An encoder's glass disc turns on a small spindle in two 8 x 16 x 5 ball bearings, driven by a coupling at up to 4,500 rpm with about 0.03 N m. Measured rearward from the front face of the first bearing, the second bearing lies from 7 to 12 mm and the disc's hub, with an 8 mm bore, from 12 to 17; forward of it, a coupling slot 3.92 mm wide and 13 long, between split plastic jaws that spring open, opens at -2.1 and has its floor at -5.1, and a housing lip of 14 mm bore lies between slot and bearing. The first inner ring, 10.6 mm outside, must be fixed before the spindle goes in, while the second has to slide until the pair is preloaded and bonded. Yearly need: 3,000.

Bearings, disc and coupling all refer to one axis, so everything round is turned from stainless bar in one chucking; only the driving tongue is milled.

The first journal is 8.005, a light press fit. Behind it the diameter falls to 7.98, so the second ring and the hub slide and leave a film for adhesive. A land of 10 mm backs the first inner ring without touching anything outside its 10.6. In front of the land the body is 13 across, which passes the 14 lip with 0.5 all round.

The tongue is 4 wide, so the 3.92 slot grips it without backlash. It is 3 long and ends at -4.7, which leaves 0.4 to the slot's floor for heat growth. Chamfers of 0.4 at its tip help it find the slot.

CAD program (FreeCAD, mm):

```python
"""Encoder shaft. The first bearing is pressed on by its inner ring before the shaft goes into the housing; the second slides.
z runs rearward from the tongue's root, which lies 1.7 in front of the first bearing's front face."""

import FreeCAD as App
import Part
from FreeCAD import Vector

FRAME_L = 174
REAR_BRG_Z, REAR_BRG = 159.5, (20, 47, 14)  # 6204
REAR_BRG_END = REAR_BRG_Z + REAR_BRG[2]
JOURNAL_FIT, SEAT_PLAY = 0.01, 0.02  # on the diameter: half the first is the press fit, the second is the sliding play
BRACKET_T = 4.5
BRACKET_BOSS = 2.5
BASE_Z = FRAME_L + BRACKET_T + BRACKET_BOSS
ENC_BRG_AT, ENC_BRG, SPACER_L = 3.5, (8, 16, 5), 2  # two 688
ENC_BRG_END = ENC_BRG_AT + 2 * ENC_BRG[2] + SPACER_L
ENC_JOURNAL = ENC_BRG[0] + JOURNAL_FIT / 2
ENC_SLIDE = ENC_BRG[0] - SEAT_PLAY
TONGUE_D = 13
TONGUE_W = 4
TONGUE_L = 3
SLIDER_WEB = 2
SLIDER_PLAY = 0.4
TONGUE_LEAD = 0.4
TONGUE_Z = REAR_BRG_END + 0.5
SLIDER_Z, SLIDER_L = TONGUE_Z + SLIDER_PLAY, 2 * TONGUE_L + SLIDER_WEB
STUB_Z = SLIDER_Z + SLIDER_L + SLIDER_PLAY
HUB_L = 5


def outline(points, y=0):
    """A face from corners (x, z), square to the y axis."""
    corners = [Vector(x, y, z) for x, z in points]
    return Part.Face(Part.makePolygon(corners + corners[:1]))


def section(points):
    """Half the section of a round piece."""
    return outline([(d / 2, z) for d, z in points])


def tongue_flanks(shape):
    """Cuts a tongue that runs along y, with a lead-in on each flank; its end points down."""
    half, far = TONGUE_W / 2, TONGUE_D
    flank = [(half, 0), (far, 0), (far, -TONGUE_L), (half - TONGUE_LEAD, -TONGUE_L), (half, TONGUE_LEAD - TONGUE_L)]
    for side in (-1, 1):
        face = outline([(side * x, z) for x, z in flank], -far)
        shape = shape.cut(face.extrude(Vector(0, 2 * far, 0)))
    return shape


STUB_SHOULDER, INNER_LAND = BASE_Z + ENC_BRG_AT - STUB_Z, ENC_BRG[0] + 2
STUB_END = STUB_SHOULDER + ENC_BRG_END - ENC_BRG_AT + HUB_L
HUB_BORE = ENC_BRG[0]
STUB_STEP = STUB_SHOULDER + ENC_BRG[2]
STUB = [(HUB_BORE - 0.6, STUB_END), (ENC_SLIDE, STUB_END - 0.5), (ENC_SLIDE, STUB_STEP + 1), (ENC_JOURNAL, STUB_STEP),
        (ENC_JOURNAL, STUB_SHOULDER), (INNER_LAND, STUB_SHOULDER), (INNER_LAND, STUB_SHOULDER - 0.6), (TONGUE_D, STUB_SHOULDER - 0.6), (TONGUE_D, -TONGUE_L)]

p = section([(0, STUB_END), *STUB, (0, -TONGUE_L)]).revolve(Vector(0, 0, 0), Vector(0, 0, 1), 360)

result = tongue_flanks(p)
Part.show(result)
```
